When a 58 mm button badge is closed, a skirt of paper and film hanging round the tinplate shell has to be turned inward under it. This part does the turning. It sits in a moulded ring whose seat is 62.92 mm across at the top, narrows by 0.6° a side and is 12.5 mm deep; the part's top must end flush with the seat's.

The wrapped shell, 58.4 mm across, is pushed down into it from above with up to 2.5 kN. From below, a fixed pedestal of 56.45 mm stands inside it, carrying the pin back, which may be up to 56.5 mm across. Both must pass freely as the ring sinks 4 mm. Tinplate edges rub on it for 10,000 badges in dry rooms, and it must not mark the print. We need 30,000 a year.

A rubbing tinplate edge calls for smooth metal, so this is mild steel turned from tube and chromed.

The bore is 56.8 mm: 0.3 mm over the largest back and 0.35 mm over the pedestal. At the top a 45° bevel, 1.5 mm wide, opens it to 59.8 mm. The 58.4 mm shell therefore enters with 0.7 mm all round, and its skirt is led inward by 0.8 mm a side before it reaches the straight bore.

Outside it is 63 mm at the top, 0.08 mm over its seat, and tapers with it. It drops most of the way in and tightens only at the end, which suits a small arbor press; the surface is knurled to hold in the plastic. A 0.4 mm chamfer leads the lower edge in. The wall is 3.1 mm at its thickest, and the 12.5 mm height fills the seat.

The part in CadQuery (millimetres):

```python
"""Crimp insert."""

from math import radians, tan
import cadquery as cq

DRAFT = 0.6
CHAMFER = 0.4
RING_FLOOR = 28.5
CRIMP_SHOULDER = 16
INSERT_D, INSERT_BORE, INSERT_BEVEL = 63, 56.8, 1.5  # the bore passes the pin back of a 58 mm badge, up to 56.5 across
INSERT_H = RING_FLOOR - CRIMP_SHOULDER


def lean(height):
    return height * tan(radians(DRAFT))


insert = (
    cq.Workplane("XZ")
    .polyline([(0, 0), (INSERT_D / 2 - lean(INSERT_H), 0), (INSERT_D / 2, INSERT_H), (0, INSERT_H)])
    .close()
    .revolve(360, (0, 0), (0, 1))  # knurled, and tapered like its moulded seat
    .faces("<Z")
    .edges()
    .chamfer(CHAMFER)
    .faces(">Z")
    .workplane(origin=(0, 0, INSERT_H))
    .cskHole(INSERT_BORE, INSERT_BORE + 2 * INSERT_BEVEL, 90)
)

result = insert
```
